Surface magnets on a servo motor's rotor are only bonded on, and they are brittle. Something must hold them, and any chips, at 6,000 rpm, yet take as little of the magnetic gap as possible.

- Datum: the rotor's middle, on the axis.
- Magnets: sixteen of 2.5 g in two rows, from −21 to +21 mm, centred about 12 mm from the axis; their crowns reach 13.25 mm.
- A brass ring, 26.5 mm across and 3 mm thick, closes each end and can be bonded to.
- The stator's bore is 28.2 mm; at least 0.5 mm of running gap must stay on each side.
- Temperature: a motor with class F winding.
- Quantity: 6,000 a year.

Between the magnets' crowns and the stator there is 0.85 mm a side, and 0.5 mm of that must stay open. The cover therefore has to be very thin and must not carry flux from pole to pole. Austenitic stainless 304 suits both needs and is sold as thin drawn tube, which only has to be cut.

The wall is 0.2 mm. One row of eight magnets pulls outwards with 8 × 0.0025 kg × 0.012 m × (628 rad/s)² = 95 N. Spread round the tube, that is 15 N of tension in a wall section of 0.2 × 21 mm, or about 4 MPa. The crowns press along eight lines, though, and bend the wall there: with 12 N a magnet and a wall radius of 13.4 mm, the ring formula gives 0.066 × 12 × 13.4 = 10.6 N·mm. Over a section modulus of 21 × 0.2² / 6 = 0.14 mm³ that is 76 MPa, so about 80 MPa in all, well under the 205 MPa at which annealed 304 yields.

The tube is 27 mm outside, which leaves a 0.6 mm running gap, and 26.6 mm inside, with 0.05 mm for adhesive. At 46 mm long it laps 2 mm onto each brass ring, so both ends are bonded to something round and the magnets are closed in.

CAD program (build123d, mm):

```python
"""Rotor sleeve, along z from one end; the rotor's middle lies at z = 23."""

import math
from build123d import *

SLEEVE_D, SLEEVE_WALL, SLEEVE_LONG = 27, 0.2, 46  # leaves an air gap of 0.6


def outline(corners, plane=Plane.XY):
    """A face through corners (x, y) or (x, y, radius)."""
    with BuildSketch(plane) as face:
        with BuildLine():
            Polyline([c[:2] for c in corners], close=True)
        make_face()
        for radius in sorted({c[2] for c in corners if len(c) > 2}):
            spots = [c[:2] for c in corners if c[2:] == (radius,)]
            fillet([v for v in face.vertices() if any(math.dist((v.X, v.Y), s) < 1e-4 for s in spots)], radius)
    return face.sketch


def section(corners):
    """Half a section through a round piece, corners as (radius, z)."""
    return outline(corners, Plane.XZ)


def band(inner_d, outer_d, z0, z1):
    return section([(inner_d / 2, z0), (outer_d / 2, z0), (outer_d / 2, z1), (inner_d / 2, z1)])


with BuildPart() as sleeve:
    revolve(band(SLEEVE_D - 2 * SLEEVE_WALL, SLEEVE_D, 0, SLEEVE_LONG))

result = sleeve.part
```
